The upper body of our delivery robot stands above a deck, and a laser scanner looks out through the gap. Design the main piece that carries the body across it.

Datum: the body's axis on the deck's top, X toward the door. Both plates are discs of radius 203; the upper one's underside is at 42. M6 screws come through each plate from outside, at X 30, Y ±20 and ±170, and nobody can hold a nut in the gap. Two posts at X 170, Y ±65 help to carry. The scanner, at X -165, needs everything behind X 0 free. Cables rise through 44 mm holes at X 115, Y ±40. The load is 300 N near the axis, plus 250 N from a guest who leans up to 200 mm behind the axis or to either side. Yearly need: 2,000.

One wide channel does the job: 3 mm mild steel, laser cut, bent twice and powder coated. Its web stands at X 8, clear of the scanner's view, and its flanges point toward the door, where the scanner can't see anyway. At 396 long it nearly spans the discs, so it resists a sideways lean with the widest base there is.

Each flange has four 8.7 mm holes for self-clinching M6 nuts, so the screws need no second spanner.

A guest leaning 200 behind the axis pulls on the two posts with about 340 N and presses the web with about 900 N; over 396 x 3 mm that is under 1 MPa. A sideways lean is the harder case: 50 N m over 340 mm pulls an outer nut with 147 N, 20.5 mm from the web. Spread over 60 mm of flange, that is 33 MPa.

The flanges' free corners are rounded by 6.

CAD program (CadQuery, mm):

```python
"""Neck bracket."""

import cadquery as cq

CLINCH = {6: (8.7, 11, 4)}  # self-clinching nuts: hole, body, height
NECK_H, NECK_T, NECK_X0, NECK_X1, NECK_L = 42, 3, 8, 42, 396
NECK_HOLES = [(30, y) for y in (-170, -20, 20, 170)]


# the inside radius of the bends is one thickness
inside = (
    cq.Workplane("XY", origin=(NECK_X0 + NECK_T, 0, NECK_T))
    .box(NECK_X1 - NECK_X0, NECK_L + 2, NECK_H - 2 * NECK_T, centered=(False, True, False))
    .edges("|Y and <X")
    .fillet(NECK_T)
)

neck = (
    cq.Workplane("XY", origin=(NECK_X0, 0, 0))
    .box(NECK_X1 - NECK_X0, NECK_L, NECK_H, centered=(False, True, False))
    .edges("|Y and <X")
    .fillet(2 * NECK_T)
    .cut(inside)
    .edges("|Z and >X")
    .fillet(6)
    .faces(">Z")
    .workplane(origin=(0, 0, 0))
    .pushPoints(NECK_HOLES)
    .hole(CLINCH[6][0])
)

result = neck
```
